Design the upper shell over a treadmill's U-shaped handrail frame. Hands lean on it with 900 N, as far back as y = -606, and it needs a tray each side for a 90 mm bottle.

Datum: centreline, middle of the cross tube, at the seam with the lower shell; y forward. The seam's outline is 1,008 mm wide, from y = -640 to +179, its arms' inner edges 421 mm out. The lower shell's lip, 1.2 thick and 3 high, stands 2.8 mm inside it. Steel arms, 30 wide, run 448 mm out with tops at z = 8; screws rise through them at y = -586, -426 and -266, and others at (±330, 56, -8). The cross tube's top is at -2, its fittings reach +9. Leave openings for a grip bar (x ±356, y -286 to -146) and console struts (x ±215, y -75 to -10). Beyond the bar's ends its steel tube, 20 in diameter, runs on to the arms, which it meets at y = -220, z = -3.5; cover it from above. 3,000 a year.

One injection moulding in ABS gives the shape, trays and screw bosses together. The wall is 4 mm and the sides have 3 degrees of draft.

Leaning hands must not load the plastic between screws. Fourteen ribs over each arm, 40 mm apart, stand astride the steel and pass the load straight down. They are 2.4 to 2.7 mm thick under the top, thinner than the wall, to limit sink marks there, and taper to 2 mm on the steel.

The top is a shallow hollow arc, lowest over the arms. The trays' floors lie 6.5 mm above the seam, so their undersides clear the cross tube by 4.5 mm and the trays are still about 50 mm deep at the rear and more at the front. A recess between them, a little higher, clears the fittings and has the struts' opening.

Along the seam a 1.2 mm skirt hides the lower shell's lip. The rebate behind it leaves 1.6 mm of play on each side, because mouldings this wide shrink unevenly. Eight cored bosses take the screws from below.

The part in build123d (millimetres):

```python
"""Upper handrail cover. The brief's datum lies at (0, 1626, 1238) here."""

from functools import cache
from math import atan2, copysign, radians, tan
from build123d import *

X = Vector(1, 0, 0)
Z = Vector(0, 0, 1)
SIDES = (1, -1)
WALL = 4
DRAFT = 1
CORE = -0.5
LIP_H, LIP_T, LIP_GAP = 3, 1.2, 0.2  # one shell of a pair stands in a rebate of the other; the gap is above its lip
HANDRAIL_PLAY = 1.6
PILOT = 3.8
BOSS = 9.6
SEAM = 1238
BAY_Z = 1252
CUP_Z = 1244.5
SADDLE = (1150, 1269, 3600)  # the top is a hollow arc: its lowest point and radius
ARM = (30, 50, 3, 4.5)
ARM_X = 448
ARM_Z = 1196
ARM_SCREWS = (1040, 1200, 1360)
ARM_RIBS, ARM_RIB_T = range(1020, 1541, 40), 2.8  # the upper cover sits astride the arms on them
RIM = [(422, 984, 18), (488, 990, 18), (508, 1330, 2500), (486, 1718, 130), (0, 1838, 1100)]
CROTCH, STUB_PLAN = (420, 1535, 75), [(420, 1430, 16), (310, 1449, 18), (300, 1394, 18), (421, 1371, 45)]
CUP = [(282, 1580, 8), (398, 1576, 8), (392, 1684, 55), (282, 1718, 8)]
BAY = [(261, 1500), (261, 1722, 10), (0, 1775, 900)]
CUP_SCREW = (330, 1682, 1230)
PULSE_END = 356
STRUT_X = 200


def outline(corners, w=0):
    """A face through corners (u, v) or (u, v, radius), with every side moved in by w."""
    points = [Vector(*c[:2]) for c in corners]
    sides = [(b - a).normalized() for a, b in zip(points, points[1:] + points[:1])]
    turn = copysign(1, sum(a.cross(b).Z for a, b in zip(points, points[1:] + points[:1])))
    arcs = []
    for p, corner, a, b in zip(points, corners, sides[-1:] + sides, sides):
        bend = atan2(a.cross(b).Z, a.dot(b))
        p += Z.cross(a + b) * (turn * w / (1 + a.dot(b)))
        r = max(corner[2] - w * turn * copysign(1, bend), 0.5) if corner[2:] else 0
        run = r * tan(abs(bend) / 2)
        arcs.append((p - a * run, a, p + b * run))
    edges = []
    for (start, way, end), following in zip(arcs, arcs[1:] + arcs[:1]):
        if start != end:
            edges.append(Edge.make_tangent_arc(start, way, end))
        edges.append(Edge.make_line(end, following[0]))
    face = Face(Wire(edges))
    return face if face.normal_at().Z > 0 else -face


def both(half):
    """The corners of a right half, and their mirror image."""
    return half + [(-c[0], *c[1:]) for c in reversed(half) if c[0]]


def oblong(x0, x1, y0, y1, *radius):
    return [(x, y, *radius) for x, y in ((x0, y0), (x1, y0), (x1, y1), (x0, y1))]


def flipped(corners, side):
    return [(side * c[0], *c[1:]) for c in corners]


def prism(corners, start, end, draft=0, w=0, plane=Plane.XY):
    """An outline carried from start to end along the plane's normal, narrowing by draft."""
    insets = (w, w + abs(end - start) * tan(radians(draft)))
    return Solid.make_loft([(plane.offset(h) * outline(corners, i)).outer_wire() for h, i in zip((start, end), insets)], ruled=True)


def peg(at, way, d, length, draft=0):
    """A round pin from a point, widening by draft."""
    plane = Plane(at, z_dir=way)
    return Solid.make_cone(d / 2, d / 2 + length * tan(radians(draft)), length, plane) if draft else Solid.make_cylinder(d / 2, length, plane)


def bosses(tips, inside, d=BOSS, draft=0.6):
    """Screw bosses, from their tips up to the wall of a moulding."""
    return [(peg(p, Z, d, 70, draft) & inside).solids().sort_by_distance(p)[0] for p in tips]


def pilots(tips, inside):
    """The holes in those bosses, cored up to the wall."""
    return bosses(tips, inside, PILOT, CORE)


def pins(points, way, d, length, draft=0):
    return [peg(p, way, d, length, draft) for p in points]


def lip(plan, z, play, rebate=False):
    """The inner edge of a shell's rim, standing on its seam; or the rebate that takes it, behind a skirt as thick as the lip."""
    room, gap = play * rebate, LIP_GAP * rebate
    return prism(plan, z - gap, z + LIP_H + gap, w=LIP_T + play - room) - prism(plan, z - 1, z + LIP_H + 1, w=2 * LIP_T + play + room)


@cache
def upper_cover_body(w):
    with BuildPart() as body:
        add(prism(both([CROTCH] + STUB_PLAN + RIM), SEAM - 5, 1345, 3, w - 0.26))
        add(peg((-600, SADDLE[0], SADDLE[1] + SADDLE[2]), X, 2 * (SADDLE[2] + w), 1200), mode=Mode.SUBTRACT)
        fillet(body.edges(Select.NEW), 12 - w)
        add(prism(both(BAY), BAY_Z - w, 1360, -2, -w), mode=Mode.SUBTRACT)
        add([prism(flipped(CUP, s), CUP_Z - w, 1360, -4, -w) for s in SIDES], mode=Mode.SUBTRACT)
    return body.part


def arm_rib(y, side):
    with BuildPart() as rib:
        add(prism(flipped(oblong(RIM[0][0] - 1, 520, y - ARM_RIB_T / 2, y + ARM_RIB_T / 2), side), 1290, SEAM, -CORE))
        add(upper_cover_body(WALL * 0.7), mode=Mode.INTERSECT)
        add(prism(flipped(oblong(ARM_X - ARM[0] / 2, ARM_X + ARM[0] / 2, y - 5, y + 5), side), ARM_Z + ARM[1], SEAM - 1, -3, -0.5), mode=Mode.SUBTRACT)
    return rib.part


arms = [(s * ARM_X, y, ARM_Z + ARM[1]) for s in SIDES for y in ARM_SCREWS]
cups = [(s * CUP_SCREW[0], *CUP_SCREW[1:]) for s in SIDES]
with BuildPart() as cover:
    add(upper_cover_body(0))
    add(upper_cover_body(WALL), mode=Mode.SUBTRACT)
    split(bisect_by=Plane.XY.offset(SEAM))
    add(prism(oblong(-PULSE_END - 1.5, PULSE_END + 1.5, 1340, 1480), SEAM - 1, 1290, DRAFT), mode=Mode.SUBTRACT)
    add(prism(oblong(-STRUT_X - 20, STRUT_X + 20, 1550, 1618, 8), SEAM, BAY_Z + 1, DRAFT), mode=Mode.SUBTRACT)  # for the console frame
    add([arm_rib(y, s) for s in SIDES for y in ARM_RIBS])
    add(lip(both([CROTCH] + RIM), SEAM, HANDRAIL_PLAY, rebate=True), mode=Mode.SUBTRACT)
    add(bosses(arms, upper_cover_body(WALL * 0.7)) + pins(cups, Z, BOSS, CUP_Z - 3 - CUP_SCREW[2], 0.6))
    add(pilots(arms, upper_cover_body(WALL * 0.6)) + pins(cups, Z, PILOT, CUP_Z - 1.9 - CUP_SCREW[2], CORE), mode=Mode.SUBTRACT)

result = cover.part
```
